A 400 kHz oscillator works at 12 kV behind the lower front of its cabinet, with a 300 mm tank coil whose upright axis lies 335 mm behind the frame's face; a cover must keep people out and the field in. From the frame's left edge and the room's floor, the steel lands for it are posts at x 0–60 and 1,090–1,150 mm with corners rounded to 6 mm, a base rail up to z 180 and a middle rail from z 882, and the next cover starts at z 928. A wire-mesh gasket 24 mm wide and 1 mm thick goes between, and the tongue of a safety switch sits on the inside, with two 3.3 mm holes at x 1,020 and 1,036, z 859. It comes off only for repairs, and 30 are needed a year.

At 400 kHz the current in an aluminium sheet stays within a skin depth of about 0.18 mm, so 2 mm is some eleven depths. Mild steel has a much higher surface resistance at this frequency and would heat beside the coil. I take 5052, laser-cut flat; 1,084 x 804 mm weighs 1.084 x 0.804 x 2 x 2.7 = 4.7 kg, easy for one person to lift off.

The sheet laps 27 mm onto each post and 34 mm onto the middle rail. The rails bear the whole mesh strip. On a post the last 6 mm of the lap lie over the rounded corner, so with the mesh 2 mm in from the sheet's edge 19 of its 24 mm bear there, on both sides of the screws. Its land stays free of powder coat, or the mesh would not earth the cover. Sixteen M5 screws, 15 mm from the edge, go through the mesh and press it where it must conduct. They stand 264 mm apart along the top and bottom and 194 mm up the sides.

The two tongue holes are countersunk at 90° from outside, so that the rivets finish flush.

The model, in OpenSCAD:

```openscad
// Lower shield. The origin is the middle of its outer face; x runs right, y up and z out into the room.
// The constants' places along x count from 2 mm left of the frame's left edge, those in height (the brief's z) from the floor.

$fn = 96;
eps = 0.01;

CLEAR_5 = 5.5;  // ISO 273, medium
OSC_L = 1150;
MID_Z = 922;
PARTITION_T = 2;
MID_TUBE = [40, 80, 3];
RIGHT_X = PARTITION_T + OSC_L;
OSC_X = RIGHT_X - OSC_L / 2;
MID_UNDER = MID_Z - MID_TUBE[1] / 2;
SKIN_T = 2;
MID_SEAM = 12;
OSC_PANEL_W = 1084;
SEAM_UNDER = MID_Z - MID_SEAM / 2;
SHIELD_SCREW_IN = 15;
LOWER_SHIELD_H = 804;
LOWER_SHIELD_Z = SEAM_UNDER - LOWER_SHIELD_H / 2;
SHIELD_EDGE = OSC_PANEL_W / 2 - SHIELD_SCREW_IN;
TONGUE_HOLES = [16, 23];
RIVET_HOLE = 3.3;
RIVET_HEAD_D = 5.6;
RIVET_SINK = 90;
INTERLOCK_X = 1030;
CORNER = 3;

// Evenly spaced points round a rectangle.
module rim(wide, high, across, upward) {
    for (i = [0 : across - 1], j = [0 : upward - 1])
        if (i == 0 || i == across - 1 || j == 0 || j == upward - 1)
            translate([wide * (i / (across - 1) - 0.5), high * (j / (upward - 1) - 0.5)])
                children();
}

module plate(wide, high, t, corner = CORNER) {
    translate([0, 0, -t])
        linear_extrude(t)
            difference() {
                offset(r = corner)
                    square([wide - 2 * corner, high - 2 * corner], center = true);
                children();
            }
}

// Countersunk hole, down from z = 0 through a sheet of thickness t.
module countersunk_hole(d, head_d, t, angle) {
    slope = tan(angle / 2);
    sink = (head_d - d) / 2 / slope;
    rotate_extrude()
        polygon([
            [0, -t - eps],
            [d / 2, -t - eps],
            [d / 2, -sink],
            [head_d / 2 + eps * slope, eps],
            [0, eps]
        ]);
}

difference() {
    plate(OSC_PANEL_W, LOWER_SHIELD_H, SKIN_T)
        rim(2 * SHIELD_EDGE, LOWER_SHIELD_H - 2 * SHIELD_SCREW_IN, 5, 5)
            circle(d = CLEAR_5);

    // for the flush rivets of the safety switch's tongue
    for (s = [-1, 1])
        translate([INTERLOCK_X - OSC_X + s * TONGUE_HOLES[0] / 2,
                   MID_UNDER - TONGUE_HOLES[1] - LOWER_SHIELD_Z, 0])
            countersunk_hole(RIVET_HOLE, RIVET_HEAD_D, SKIN_T, RIVET_SINK);
}
```
